At the tail of a driverless cart stands a mast, 144 by 59 mm, with a housing on top that workers read and touch while standing. The housing carries a touch panel, 141 × 116 mm, whose cut-out is 123 × 99 and whose clamp reaches 35 mm behind the face. Above it goes a radio 66 wide and 48 high, with two M4 screws 44 apart and a lead between them, and below it a card rail 52 high, with two M4 screws 120 apart. A dome antenna, 54 mm across for a 22 mm hole, needs a clear view upward. The leads come up from the mast through a 40 mm grommet, and a separate cover closes the back with M4 screws from the sides. It works indoors; 40 are made a year.

The three fittings stack up on one face: rail, panel and radio need 52 + 116 + 48 = 216 mm. With small gaps between them, the face becomes 243 mm high and 190 wide.

It is one blank of 2 mm DC01 steel, laser-cut with every opening, then folded along all six edges into a tray 70 mm deep. The panel's clamp takes half that depth, and the leads have the rest. The open side lets a fitter reach everything, and four 4.5 mm holes in the sides take the back cover's screws.

The top corners are bevelled, 55 mm across and 38 down. Each bevel is 67 mm long, enough for the 54 mm antenna, which so looks up and outward. One bevel has the 22.3 mm hole.

The bottom flange has the 40 mm grommet hole over the mast. The shell is tumbled to take off sharp edges, then powder coated after it is welded to the mast.

CAD program (build123d, mm):

```python
"""Head shell, drawn where it stands on the cart: x runs across from the middle, y from the bumper to the tail, z up from the floor."""

import math
from build123d import *

SIDES = (-1, 1)
UP = (0, 0, 1)
DOWN = (0, 0, -1)
LEFT = (-1, 0, 0)
FORE = (0, -1, 0)
AFT = (0, 1, 0)
UNDER = (Align.CENTER, Align.CENTER, Align.MAX)
CLEAR = {3: 3.4, 4: 4.5, 5: 5.5, 6: 6.6, 8: 9, 10: 11, 12: 13.5}  # ISO 273 medium
TAIL_Y = 2213
SKIN = 2
PANEL_HOLE = 22.3  # IEC 60947-5-1
MAST_Y = (2218, 2277)
MAST_Z = (255, 1055)
MAST_WAY_D = 40
HEAD_HALF, HEAD_Y, HEAD_TOP, HEAD_BEVEL = 95, (2214, 2284), 1298, (55, 38)
PANEL_CUT = (123, 99)
PANEL_Z = 1174
RADIO_Z = 1260
CARD_Z = 1086


def seat(x, y, z, way):
    """The face on which a screw bears; way points to its head."""
    return Plane((x, y, z), z_dir=way).location


def mirrored(half):
    """A whole outline from its right half."""
    return [*half, *[(-p[0], *p[1:]) for p in reversed(half)]]


def holes(seats, d, depth, start=0):
    """Plain holes, from start to depth under each seat."""
    with Locations(*[s * Pos(0, 0, -start) for s in seats]):
        Cylinder(d / 2, depth - start, align=UNDER, mode=Mode.SUBTRACT)


def folded(facets, t, toward, r=None):
    """A sheet-metal body. Facets are flat polygons on one face of the sheet, and the metal lies on the side of the first that toward names.
    Each facet is bent, at inner radius r, from the first one before it that shares an edge; other shared edges stay open seams."""
    r = r or t
    rings = [[Vector(p) for p in facet] for facet in facets]
    rims = lambda ring: list(zip(ring, ring[1:] + ring[:1]))
    normal = lambda ring: sum((p.cross(q) for p, q in rims(ring)), Vector()).normalized()
    same = lambda p, q: (p - q).length < 1e-3
    shared = lambda a, b: [(i, j) for i, (p, q) in enumerate(rims(a)) for j, (u, v) in enumerate(rims(b)) if same(p, v) and same(q, u)]
    if normal(rings[0]).dot(Vector(toward)) < 0:
        rings[0].reverse()
    bends, inset = [], [[0.0] * len(ring) for ring in rings]
    for b, ring in enumerate(rings[1:], 1):
        parent = next(a for a in range(b) if shared(rings[a], ring) or shared(rings[a], ring[::-1]))
        if not shared(rings[parent], ring):
            ring.reverse()
        for a in range(b):
            for i, j in shared(rings[a], ring):
                p, q = rims(rings[a])[i]
                axis = normal(rings[a]).cross(normal(ring)).normalized()
                angle = normal(rings[a]).get_angle(normal(ring))
                outside, lean = axis.dot(q - p) > 0, math.tan(math.radians(angle / 2))  # outside: the metal lies on the outer side of this corner
                inset[a][i] = inset[b][j] = 0.25 + (0 if outside else t * lean)
                if a == parent:
                    inset[a][i] = inset[b][j] = (r if outside else r + t) * lean
                    bends.append((a, i, b, j, axis, angle, -r if outside else r + t))
    trimmed = []
    for ring, insets in zip(rings, inset):
        n = normal(ring)
        lines = [(p + n.cross((q - p).normalized()) * d, (q - p).normalized()) for (p, q), d in zip(rims(ring), insets)]
        corners = [p + u * ((q - p).cross(v).dot(n) / u.cross(v).dot(n)) for (p, u), (q, v) in zip(lines[-1:] + lines, lines)]
        trimmed.append([list(pair) for pair in rims(corners)])
    bent = {(a, i) for a, i, *_ in bends} | {(b, j) for _, _, b, j, *_ in bends}
    solids = []
    for a, i, b, j, axis, angle, radius in bends:
        way = (trimmed[a][i][1] - trimmed[a][i][0]).normalized()
        relief = lambda f, k: 0.6 * t * ((f, k % len(rings[f])) in bent)
        low = max(trimmed[a][i][0].dot(way) + relief(a, i - 1), trimmed[b][j][1].dot(way) + relief(b, j + 1))
        high = min(trimmed[a][i][1].dot(way) - relief(a, i + 1), trimmed[b][j][0].dot(way) - relief(b, j - 1))
        for f, k, ends in ((a, i, (low, high)), (b, j, (high, low))):
            trimmed[f][k] = [p + way * (s - p.dot(way)) for p, s in zip(trimmed[f][k], ends)]
        (p, q), n = trimmed[a][i], normal(rings[a])
        solids.append(Solid.revolve(Face(Wire.make_polygon([p, q, q + n * t, p + n * t])), angle, Axis(p + n * radius, axis)))
    for f, (ring, pairs) in enumerate(zip(rings, trimmed)):
        points = []
        for k, (start, _) in enumerate(pairs):
            after_bend = (f, (k - 1) % len(pairs)) in bent
            points += [pairs[k - 1][1]] * after_bend + [start] * ((f, k) in bent or not after_bend)
        solids.append(Solid.extrude(Face(Wire.make_polygon(points)), normal(ring) * t))
    return solids[-1].fuse(*solids[:-1], tol=1e-4).clean().solid()


def flange(p, q, reach):
    """The facet that runs on from the edge p q by the vector reach."""
    return [p, q, Vector(q) + Vector(reach), Vector(p) + Vector(reach)]


def on_mast(y, z):
    return Plane((0, y, z), x_dir=LEFT, z_dir=AFT).location


PANEL_AT = on_mast(HEAD_Y[1], PANEL_Z)
RADIO_AT = on_mast(HEAD_Y[1], RADIO_Z)
CARD_AT = on_mast(HEAD_Y[1], CARD_Z)
ANTENNA = seat(HEAD_BEVEL[0] / 2 - HEAD_HALF, sum(HEAD_Y) / 2, HEAD_TOP - HEAD_BEVEL[1] / 2, (-HEAD_BEVEL[1], 0, HEAD_BEVEL[0]))  # on the head's left shoulder
HEAD_SEATS = [p * seat(s * x, 0, -SKIN, DOWN) for p, x in ((RADIO_AT, 22), (CARD_AT, 60)) for s in SIDES]
HEAD_BACK_SEATS = [seat(s * HEAD_HALF, HEAD_Y[0] + 16, z, (s, 0, 0)) for s in SIDES for z in (1090, 1230)]
MAST_WAYS = [on_mast(TAIL_Y + SKIN, 300), seat(0, sum(MAST_Y) / 2, MAST_Z[1] + SKIN, UP)]


def head_outline(y, inset):
    half, top = HEAD_HALF - inset, HEAD_TOP - 3 * inset
    return [(x, y, z) for x, z in mirrored([(half, MAST_Z[1] + 2 * inset), (half, top - HEAD_BEVEL[1]), (half - HEAD_BEVEL[0], top)])]


face = head_outline(HEAD_Y[1], 0)
with BuildPart() as shell:
    add(folded([face, *[flange(p, q, (0, HEAD_Y[0] - HEAD_Y[1], 0)) for p, q in zip(face, face[1:] + face[:1])]], SKIN, FORE))
    with Locations(PANEL_AT):
        Box(*PANEL_CUT, 10, mode=Mode.SUBTRACT)
    holes([*HEAD_SEATS, *HEAD_BACK_SEATS], CLEAR[4], SKIN)
    holes([RADIO_AT], 14, SKIN)
    holes([ANTENNA], PANEL_HOLE, SKIN)
    holes(MAST_WAYS[1:], MAST_WAY_D, SKIN)

result = shell.part
```
